Between the two side plates of a small robot arm stands the fixed post on which the arm swings. With the shoulder axis as origin (x toward the servo, y along the axis, z up, in mm), the plates' inner faces are at y −11.6 and 6.6. The far plate carries a worm wheel, radius 11, and both share a Ø12 bore from y −3.6 to 12.4; the near plate turns on a separate Ø11.8 pin whose 6 mm square shank ends at y −4.4. The worm, Ø13, lies along x at z −15.5, y 0, from x −6.2 to 6.2, followed by a Ø7.4 neck 1.8 long and a Ø11 collar 1.6 thick, which pushes 60 N either way. A cap will close the far half of neck and collar. A 9 g servo drives it, its ears at x 14.8 to 17.3. Below is a floor, 2.4 thick, its top at z −34.8, with a wall at x −13. The joint stalls at 0.6 N m; 200 a year.

Bearing, gearcase and servo mount have to share a gap of 18.2 mm, so I make them one PLA block, 17.8 mm wide. That leaves 0.2 mm beside each plate.

Its axle is part of it: Ø11.8, standing 16.2 mm out of the wheel's pocket. The 60 N acts about 3.8 mm from its root, and the hollow section sees 60 × 3.8 / 158 mm³ = 1.4 MPa. I print the post lying on its near cheek, so the axle stands upright and comes out round.

A square socket in the near face keys the pin in line with the axle, and its screw comes through the axle from the far side. The worm's collar runs in a 1.9 mm groove, which gives it 0.3 mm of float and takes the thrust, so the servo gives torque only. The far side is open for worm and servo to be laid in, with two spigots to centre the cap.

A tenon, 6.5 mm long, locks the foot into the floor, and two screws from below hold it.

The model, in build123d:

```python
"""Shoulder post. Its axle runs through the wheel and the arm's far plate; the shoulder pin carries the near plate.
The shoulder's axis, the brief's origin, lies here at x = -24.7, z = 58.6."""

from build123d import *

RUN = 0.3  # gap between printed faces that move
SEAT = 0.2  # room round a part that lies in a pocket
PUSH = 0.1  # room a side in a spigot or key
PLAY = 0.1  # room a side in a journal
LEAD_IN = 0.4
PILOT_D = 1.7
CLEAR_D = 2.3
HEAD_D = 4.4
SPIGOT_D, SPIGOT_H = 4.6, 1.2  # centres two halves at each of their screws
LONG_SCREW = 8
SHORT_SCREW = 7
SERVO_L, SERVO_W, SERVO_AXIS = 22.8, 12.2, 6.1
SERVO_UP, SERVO_DOWN = 6.8, 15.9
EARS_L = 32.3
EAR_T = 2.5
EAR_PITCH = 27.8
COLLAR_D, COLLAR_H, COVER_D, COVER_X = 11.6, 4, 5.6, -6.6
EAR_PILOT = SHORT_SCREW - EAR_T + 0.7
SERVO_MID = SERVO_AXIS - SERVO_L / 2
EAR_HOLES = [SERVO_MID - EAR_PITCH / 2, SERVO_MID + EAR_PITCH / 2]
COLLAR_TOP = SERVO_UP + COLLAR_H
GEAR_Z = COLLAR_TOP + RUN  # inner face of a gear on the spline
WORM_M, WORM_D, WHEEL_TEETH = 1, 11, 20
WORM_L = 12.4
JOURNAL_D, JOURNAL_L, THRUST_D, THRUST_T = 7.4, 1.8, 11, 1.6  # neck and thrust collar at the worm's free end
END_FLOAT = RUN  # of the collar in its groove, both as printed
WORM_END = WORM_L / 2 + JOURNAL_L + THRUST_T + END_FLOAT  # from the wheel's axis to the wall that the collar bears on
WORM_CENTRES = (WORM_D + WORM_M * WHEEL_TEETH) / 2
WORM_MID = GEAR_Z + WORM_L / 2  # from the servo's ears to the wheel's axis
WORM_ROOM = WORM_D / 2 + WORM_M + RUN
WHEEL_R = WORM_M * (WHEEL_TEETH / 2 + 1)
WHEEL_FACE = -3.6
WHEEL_ROOM = WHEEL_R + 0.4
PIVOT_D = 12  # reamed, so that the links run on their axles with little play
AXLE_D, KEY, KEY_R, AXLE_WEB, DRAW = PIVOT_D - 2 * PLAY, 6, 1, 2, 0.4  # the axles, the pins' square shanks, and the gap over which their screws draw
DRUM_Z = 21.4
WALL = 2.4
FLOOR_Z = DRUM_Z + WALL
LID_FRONT = -37.5
SHOULDER_X, SHOULDER_Z = -24.7, 58.6
ARM_R = 14.3
BACK_Y = 12.4
CHEEK_Y = -11.6
FAR_Y = 6.6
ARM_WEB = 3
SHOULDER_KEY_Y = -4.4
POST_Y = (CHEEK_Y + SEAT, FAR_Y - SEAT)
WORM_Z = SHOULDER_Z - WORM_CENTRES
POST_REAR = SHOULDER_X + WORM_MID - EAR_T
POST_SEAT_TOP, TENON_L, POST_SCREWS = 54.6, 6.5, [(-33, -2.5), (-20.5, -2.5)]
CAP_Z, CAP_REAR, CAP_SCREWS = (28.5, 50.4), -20.5, [(-33.3, 32.6), (-24.7, 32.6)]  # the cap over the shoulder worm's collar
RIGHT, UP, BACK = Vector(1, 0, 0), Vector(0, 0, 1), Vector(0, 1, 0)
STANDING = (Align.CENTER, Align.CENTER, Align.MIN)
HANGING = (Align.CENTER, Align.CENTER, Align.MAX)
SHOULDER_SERVO = Location(Plane((SHOULDER_X + WORM_MID, 0, WORM_Z), UP, -RIGHT))
ALONG_Y = Rot(-90, 0, 0)  # turns +z to +y


def side(y):
    """The sketch plane (x, z) at y."""
    return Plane.XZ.offset(-y)


def across(sketch, y0, y1, mode=Mode.ADD):
    """Extrudes a flat sketch in (x, z) from y0 to y1."""
    extrude(side(y0) * sketch, amount=y1 - y0, dir=BACK, mode=mode)


def block(x, y, z, mode=Mode.ADD):
    """A box between two values on each axis."""
    with Locations((sum(x) / 2, sum(y) / 2, sum(z) / 2)):
        Box(*(abs(b - a) for a, b in (x, y, z)), mode=mode)


def bore(place, d, depth, lead_in=0, mode=Mode.SUBTRACT):
    """A round hole from place along its -z, with a chamfered mouth."""
    with Locations(place):
        Cylinder(d / 2, depth, align=HANGING, mode=mode)
        if lead_in:
            Cone(d / 2, d / 2 + lead_in, lead_in, align=HANGING, mode=mode)


def from_far(u, y, v):
    return Pos(u, y, v) * ALONG_Y


def from_near(u, y, v):
    return Pos(u, y, v) * Rot(90, 0, 0)


def from_below(x, y, z):
    return Pos(x, y, z) * Rot(180, 0, 0)


def screw_seat(place, sunk, through):
    """Counterbore and clearance hole for a pan head."""
    bore(place, HEAD_D, sunk)
    bore(place, CLEAR_D, through)


def spigot(u, y, v, depth):
    """A centring spigot toward +y, round a pilot hole."""
    with Locations(from_far(u, y, v)):
        Cone(SPIGOT_D / 2, SPIGOT_D / 2 - PUSH, SPIGOT_H, align=STANDING)
    bore(from_far(u, y + SPIGOT_H, v), PILOT_D, depth + SPIGOT_H)


def key_socket(place, depth):
    """The square hole for a pivot pin's shank, from place along its -z."""
    with BuildSketch(mode=Mode.PRIVATE) as square:
        RectangleRounded(KEY + 2 * PUSH, KEY + 2 * PUSH, KEY_R)
    with BuildSketch(mode=Mode.PRIVATE) as mouth:
        RectangleRounded(KEY + 2 * (PUSH + RUN), KEY + 2 * (PUSH + RUN), KEY_R + RUN)
    extrude(Plane(place) * square.sketch, amount=-depth, mode=Mode.SUBTRACT)
    loft([Plane(place) * mouth.sketch, Plane(place).offset(-RUN) * square.sketch], mode=Mode.SUBTRACT)


def axle(x, z, root_y, end_y):
    """A fixed axle that is part of the piece it stands on."""
    place = from_far if end_y > root_y else from_near
    with BuildPart(mode=Mode.PRIVATE) as stub:
        Cylinder(AXLE_D / 2, abs(end_y - root_y), align=STANDING)
        chamfer(stub.edges().sort_by(Axis.Z)[-1], LEAD_IN)
    add(place(x, root_y, z) * stub.part)


def pin_seat(x, z, mouth_y, key_y):
    """Takes a pivot pin's shank from the near side, and its screw from the far side through the axle."""
    key_socket(from_near(x, mouth_y, z), key_y + DRAW - mouth_y)
    screw_seat(from_far(x, BACK_Y, z), BACK_Y - key_y - DRAW - AXLE_WEB, BACK_Y - key_y)


def outline(corners):
    """A polygon whose corners (x, y) or (x, y, radius) are sharp or rounded."""
    with BuildSketch(mode=Mode.PRIVATE) as shape:
        Polygon(*[c[:2] for c in corners], align=None)
        for x, y, radius in (c for c in corners if len(c) == 3):
            fillet(shape.vertices().sort_by_distance((x, y, 0))[0], radius)
    return shape.sketch


def servo_room(place, y0, y1):
    """Pocket for a servo that lies on its side, between y0 and y1 of the link."""
    with BuildSketch(mode=Mode.PRIVATE) as room:
        with Locations((SERVO_MID, (SERVO_UP - SERVO_DOWN) / 2)):
            Rectangle(SERVO_L + 2 * SEAT, SERVO_UP + SERVO_DOWN + 2 * SEAT)
        with Locations((SERVO_MID, EAR_T / 2)):
            Rectangle(EARS_L + 2 * SEAT, EAR_T + 2 * PUSH)
        with Locations((COVER_X - COVER_D / 2 - SEAT, SERVO_UP)):
            Rectangle((COLLAR_D + COVER_D) / 2 - COVER_X + 2 * SEAT, COLLAR_H + SEAT, align=Align.MIN)
    flat = place * (Plane.XZ * room.sketch)
    extrude(Pos(0, y0 - place.position.Y, 0) * flat, amount=y1 - y0, dir=BACK, mode=Mode.SUBTRACT)


def worm_room(place):
    """Room for a worm, the journal for its neck, and the groove whose two walls take its thrust either way."""
    neck = GEAR_Z + WORM_L
    groove = neck + JOURNAL_L
    with BuildSketch(Plane.XZ, mode=Mode.PRIVATE) as room:
        bore_r, groove_r = JOURNAL_D / 2 + PLAY, THRUST_D / 2 + PLAY
        Polygon((0, COLLAR_TOP), (WORM_ROOM, COLLAR_TOP), (WORM_ROOM, neck), (bore_r + RUN, neck), (bore_r, neck + RUN), (bore_r, groove),
                (groove_r, groove), (groove_r, WORM_MID + WORM_END), (0, WORM_MID + WORM_END), align=None)
    add(place * revolve(room.sketch, Axis.Z, mode=Mode.PRIVATE), mode=Mode.SUBTRACT)


def cap_outline(room=0):
    """Where the worm cap is let into the post's far side."""
    neck, low = SHOULDER_X - WORM_L / 2, WORM_Z - WORM_ROOM
    return outline([(LID_FRONT, CAP_Z[0] - room), (CAP_REAR + room, CAP_Z[0] - room), (CAP_REAR + room, low + room), (neck + room, low + room),
                    (neck + room, CAP_Z[1] + room), (LID_FRONT, CAP_Z[1] + room)])


with BuildSketch(mode=Mode.PRIVATE) as shape:
    with Locations((SHOULDER_X, SHOULDER_Z)):
        Circle(ARM_R)
    with Locations((LID_FRONT, FLOOR_Z)):
        Rectangle(POST_REAR - LID_FRONT, POST_SEAT_TOP - FLOOR_Z, align=Align.MIN)
    with Locations((POST_REAR, FLOOR_Z)):  # tenon in the drum's floor
        Rectangle(TENON_L, WALL - SEAT, align=Align.MAX)
with BuildPart() as post:
    across(shape.sketch, *POST_Y)
    bore(from_far(SHOULDER_X, POST_Y[1], SHOULDER_Z), 2 * WHEEL_ROOM, POST_Y[1] - WHEEL_FACE + SEAT, LEAD_IN)
    axle(SHOULDER_X, SHOULDER_Z, WHEEL_FACE - SEAT, BACK_Y)
    pin_seat(SHOULDER_X, SHOULDER_Z, POST_Y[0], SHOULDER_KEY_Y)
    with Locations(from_far(SHOULDER_X, SHOULDER_KEY_Y + DRAW, SHOULDER_Z)):  # lets the socket's roof print as straight bridges
        Box(KEY + 2 * PUSH, CLEAR_D, SEAT, align=STANDING, mode=Mode.SUBTRACT)
    worm_room(SHOULDER_SERVO)
    block((SHOULDER_X - WORM_L / 2, POST_REAR), (0, POST_Y[1]), (WORM_Z - WORM_ROOM, WORM_Z + WORM_ROOM), Mode.SUBTRACT)
    across(cap_outline(PUSH), 0, POST_Y[1], Mode.SUBTRACT)
    for x, z in CAP_SCREWS:
        spigot(x, 0, z, LONG_SCREW - ARM_WEB + 1)
    bore(SHOULDER_SERVO * Pos(0, 0, COLLAR_TOP), 2 * WORM_ROOM, COLLAR_TOP)
    servo_room(SHOULDER_SERVO * Pos(0, 0, -PUSH), -SERVO_W / 2 - SEAT, POST_Y[1])
    for x, depth in zip(EAR_HOLES, (EAR_PILOT, SHORT_SCREW)):  # the upper hole runs through
        bore(SHOULDER_SERVO * from_below(x, 0, EAR_T), PILOT_D, depth)
    for x, y in POST_SCREWS:
        bore(from_below(x, y, FLOOR_Z), PILOT_D, LONG_SCREW - WALL + 1)

result = post.part
```
